A robot's battery lies on the removable bottom cover of its chassis box, and this part keeps it there.
- Datum: the cover's inner face, under the pack's centre.
- Pack: 56 mm wide, 68 mm long, 19.5 mm high, 165 g, in a soft sleeve. It lies on a 5 mm foam pad that should be squeezed by 1.6 mm.
- The pack must not slide in any direction or lift, even when the robot falls over.
- Two M3 screws come up through 4 mm holes in the cover, 38 mm either side of the centre across the pack's width. They must be driven with one tool.
- Room: 45 mm either side of the centre across the width, 39 mm along the length, and 30 mm high.
- Quantity 300 a year; dry, with vibration from the tracks.

Sheet metal holds a light pack on five sides with a single part. I cut a cross from 1.5 mm 5052-H32 by laser and bend it; this alloy takes the 1.5 mm inside radius without cracking, and no tool has to be paid for.

The underside of the top is 5 − 1.6 + 19.5 = 22.9 mm above the cover, so closing the screws squeezes the foam by the right amount. The foam then takes up rattle and differences between packs. The main strip is 40 mm wide, and its walls stand 0.8 mm clear of the pack. Two tabs, 20 mm wide, bend down over the pack's ends with the same clearance and stop it sliding lengthwise.

Edges left sharp by the laser are not safe here: the strip presses on the pack's soft sleeve, and with the tracks' vibration a burr can chafe through it and short the cells. So I have all edges deburred and broken by 0.3 mm, on both faces of the flat blank, except those of the two holes for the clinch nuts. These don't touch the pack and must stay square, since the nuts need that metal to grip and would otherwise spin. The work is done by hand, because tumbling would round the holes too.

The feet end 44.8 mm from the centre, inside the 45 mm allowed. Each has a 4.2 mm hole for a clinch nut, so the screws are driven from below without a second tool. The holes lie far enough from the bends for the nuts to sit flat.

The part in build123d (millimetres):

```python
"""Battery strap."""

from build123d import *

CLINCH = {3: (4.2, 6.3, 1.5), 4: (5.4, 7.9, 2)}  # shank, body, height
THIN_SHEET, THIN_BEND_R = 1.5, 1.5
BATTERY_W = 56
BATTERY_L = 68
BATTERY_H = 19.5
PAD_T = 5
PAD_SQUEEZE = 1.6
CLAMP_W, CLAMP_FOOT, CLAMP_PLAY, CLAMP_SCREWS = 40, 16, 0.8, 76
CLAMP_TAB_W, CLAMP_TAB_L = 20, 14
CLAMP_H = PAD_T - PAD_SQUEEZE + BATTERY_H


def bent_strip(plane, thickness, radius, *middle):
    """The section of a bent sheet, from the corners of its middle line."""
    with BuildSketch(plane) as section:
        with BuildLine():
            FilletPolyline(*middle, radius=radius + thickness / 2)
        trace(line_width=thickness)
    return section.sketch


x, t = BATTERY_W / 2 + CLAMP_PLAY + THIN_SHEET / 2, THIN_SHEET / 2
end = BATTERY_W / 2 + CLAMP_PLAY + CLAMP_FOOT
# The edges are drawn sharp; all but those of the two holes are deburred and broken by 0.3 mm before bending
with BuildPart() as strap:
    extrude(bent_strip(Plane.XZ, THIN_SHEET, THIN_BEND_R, (-end, t), (-x, t), (-x, CLAMP_H + t), (x, CLAMP_H + t), (x, t), (end, t)), amount=CLAMP_W / 2, both=True)
    y, low = BATTERY_L / 2 + CLAMP_PLAY + t, CLAMP_H + THIN_SHEET - CLAMP_TAB_L  # a tab over each end of the pack
    extrude(bent_strip(Plane.YZ, THIN_SHEET, THIN_BEND_R, (-y, low), (-y, CLAMP_H + t), (y, CLAMP_H + t), (y, low)), amount=CLAMP_TAB_W / 2, both=True)
    with GridLocations(CLAMP_SCREWS, 0, 2, 1):
        Hole(CLINCH[3][0] / 2)

result = strap.part
```
